- In a wire feeder, two of these levers press the upper rolls down on the wire, one at each end. They face each other as mirror images. 1,200 a year.
- Datum: the pivot, an 8 mm shoulder screw with a 12 mm shoulder, standing on the feeder's plate. A 1.6 mm washer goes under its head.
- Roll axis: 37 mm towards the feeder's middle and 9.7 mm below the pivot. The roll turns on an 8 mm shoulder screw with an M6 thread, 11 mm long including a 2.6 mm neck under the shoulder. The feeder's plate has a 14 mm hole behind it.
- The roll's gear must start 10 mm off the plate, level with the lower one.
- Pull: a rod through a swivelling 8 mm pin, 10 mm towards the middle and 29 mm above the pivot, draws level towards the middle with 90 N.
- Travel: a degree or two.
- Wire dust, no oil.

With 90 N on a 29 mm lever and the roll on 37 mm, the wire is pinched with 70 N. Bending at the pivot is then 70 × 37 = 2.6 N m, about 4 MPa, so strength doesn't set the thickness. The gear's position does: 10 mm of plate puts it level with the lower one. Less the neck, that gives the roll's M6 axle 10 - 2.6 = 7.4 mm of thread, enough to draw its shoulder tight against the face, which keeps it square. The screw's end stands out 1 mm at the back, in the hole in the feeder's plate.

I laser-cut the outline from 10 mm S235. It is a bent lever with 10 mm radii round pivot and axle, 8 mm round the pin, and a 5 mm hollow in the crook. The holes follow on the mill. The pivot is reamed to 8.1 mm to swing freely, the pin's hole to 8 mm.

All three holes go straight through and neither face has a feature of its own. Turned over, the same piece serves the other end.

CAD program (CadQuery, mm):

```python
"""Pressure arm, drawn where it sits at one end of the feeder.

The origin is the axis of the feeder's drive pinion, and the pivot lies at (68, 68): x runs away from the feeder's middle, y up, and z off the plate.
"""

import math
import cadquery as cq

FEED_MODULE = 1
FEED_PINION = 32
FEED_GEAR = 40
ROLL_SPAN = 62
FEEDER_THICK = 10
PIVOT = (68, 68)
LEVER_PIN = (58, 97)


def polar(r, angle, about=(0, 0)):
    return about[0] + r * math.cos(math.radians(angle)), about[1] + r * math.sin(math.radians(angle))


def tangents(circles):
    """The outward direction, in degrees, of the straight that leaves each circle."""
    pairs = zip(circles, circles[1:] + circles[:1])
    return [math.degrees(math.atan2(b[1] - a[1], b[0] - a[0]) - math.acos((a[2] - b[2]) / math.dist(a[:2], b[:2]))) for a, b in pairs]


def outline(circles):
    """The closed wire of a string drawn round the circles."""
    normals = tangents(circles)
    u, v, r = circles[0]
    wire = cq.Workplane("XY").moveTo(*polar(r, normals[-1], (u, v)))
    for k, (u, v, r) in enumerate(circles):
        come, go = normals[k - 1], normals[k]
        arc = (go - come) % 360 if r > 0 else -((come - go) % 360)
        if k:
            wire = wire.lineTo(*polar(r, come, (u, v)))
        wire = wire.threePointArc(polar(r, come + arc / 2, (u, v)), polar(r, go, (u, v)))
    return wire.close()


ROLL_UP = math.sqrt((FEED_MODULE * (FEED_PINION + FEED_GEAR) / 2) ** 2 - (ROLL_SPAN / 2) ** 2)
UPPER_ROLL = (ROLL_SPAN / 2, ROLL_UP + FEED_MODULE * FEED_GEAR)

result = (
    outline([(*UPPER_ROLL, 10), (*PIVOT, 10), (*LEVER_PIN, 8), (48, 77, -5)])
    .extrude(FEEDER_THICK)
    .faces(">Z").workplane(origin=(0, 0, 0))
    .pushPoints([PIVOT]).hole(8.1)  # pivot
    .pushPoints([LEVER_PIN]).hole(8)  # swivel pin
    .pushPoints([UPPER_ROLL]).hole(6)  # axle
)
```
